Sealing strips in a linear module turn round small pulleys that must be moved to set the tension. This part carries one pulley. Datum: the pulley's axis at the strip's middle; x points away from the frame, z up; mm.

- Pulley: 13 diameter, 10.5 wide, on a 3 mm steel pin 12 long.
- Strip: 10 x 1, wraps the pulley's outer side, arriving above and leaving below toward the frame. At assembly a strip's end is pushed in from below and must find its way round and up; a later strip is drawn in on the end of the old one.
- Pocket in the end block: y -5.57 to 8.57, z -14.07 to 8.07, corner radius 2.6, end wall at x 12.5. The upper corner on the -y side is cut back to y -7.1, as far as x 5, to clear the strip's edge. The frame's end is at x -6.
- An M3 x 14 screw through the end wall at y 6, z -10.5 draws this part outward, up to 3 further.
- Strip tension 12 N in each run.
- Dry, 10 to 45 °C.
- 3,000 a year.

The pocket leaves room for a support on one side of the pulley only, so the pin stands out from a single 3 mm cheek. Two runs of 12 N at 5.5 mm from the cheek bend the 3 mm pin to 24 x 5.5 / 2.65 = 50 MPa, which steel takes easily. The pin is pressed into a 2.98 mm hole.

I mill the body from 6061-T6 bar in two set-ups: 13.5 mm long, 14 wide and 22 high, which slides in the pocket with 0.15 mm of play. Chamfers of 2.2 mm clear the pocket's round corners.

A hollow of 8 mm radius surrounds the pulley and leaves 0.5 mm outside the strip. It leads a new strip's end round. Below it, 6 mm of solid metal takes the M3 thread, 12 mm long. The screw pulls below the strip's line, and the pocket's walls take the tilt. The back lies at x 9.5, which leaves the 3 mm of take-up.

CAD program (build123d, mm):

```python
"""Left carrier."""

import math
from build123d import *

ROW = 27  # strip's middle, from the module's middle; CARRIER_SCREW counts from there too, its height and STRIP_Z from the frame's underside
STRIP_Z = 36
PULLEY_D = 13
PULLEY_Z = STRIP_Z - PULLEY_D / 2
CARRIER_L, CARRIER_W, CARRIER_H, CARRIER_BACK, CARRIER_CHAMFER = 13.5, 14, 22, 9.5, 2.2
CHEEK, GUIDE_R, GUIDE_TIP, PIN_SEAT, CARRIER_SCREW, CARRIER_THREAD = 3, 8, 3, 2.98, (33, 19), 12
PITCH = {3: 0.5, 4: 0.7, 5: 0.8}
DOWN = (Align.CENTER, Align.CENTER, Align.MAX)


def on_end(x, places, way=1):
    """Places (y, z) on a face across the length that looks toward way."""
    return Locations(*[Location((x, y, z), (0, 90 * way, 0)) for y, z in places])


def on_side(y, places):
    """Places (x, z) on a side face."""
    return Locations(*[Location((x, y, z), (-math.copysign(90, y), 0, 0)) for x, z in places])


def bored(d, depth, chamfer=0):
    Cylinder(d / 2, depth, align=DOWN, mode=Mode.SUBTRACT)
    if chamfer:
        Cone(d / 2, d / 2 + chamfer, chamfer, align=DOWN, mode=Mode.SUBTRACT)


hand = 1

with BuildPart() as body:
    with Locations((CARRIER_BACK, hand * CHEEK / 2, GUIDE_R)):
        Box(CARRIER_L, CARRIER_W, CARRIER_H, align=(Align.MAX, Align.CENTER, Align.MAX))
    chamfer(body.edges().filter_by(Axis.X), CARRIER_CHAMFER)
    with BuildSketch(Plane.XZ):
        Circle(GUIDE_R)
        Rectangle(CARRIER_L, 2 * GUIDE_R, align=(Align.MAX, Align.CENTER))
        Rectangle(GUIDE_TIP, GUIDE_R, align=Align.MIN)
    extrude(amount=(CARRIER_W - CHEEK) / 2, both=True, mode=Mode.SUBTRACT)
    with on_side(hand * (CARRIER_W + CHEEK) / 2, [(0, 0)]):
        bored(PIN_SEAT, CHEEK)
    with on_end(CARRIER_BACK, [(hand * (CARRIER_SCREW[0] - ROW), CARRIER_SCREW[1] - PULLEY_Z)]):
        bored(3 - PITCH[3], CARRIER_L)
        bored(3, CARRIER_THREAD)

result = body.part
```
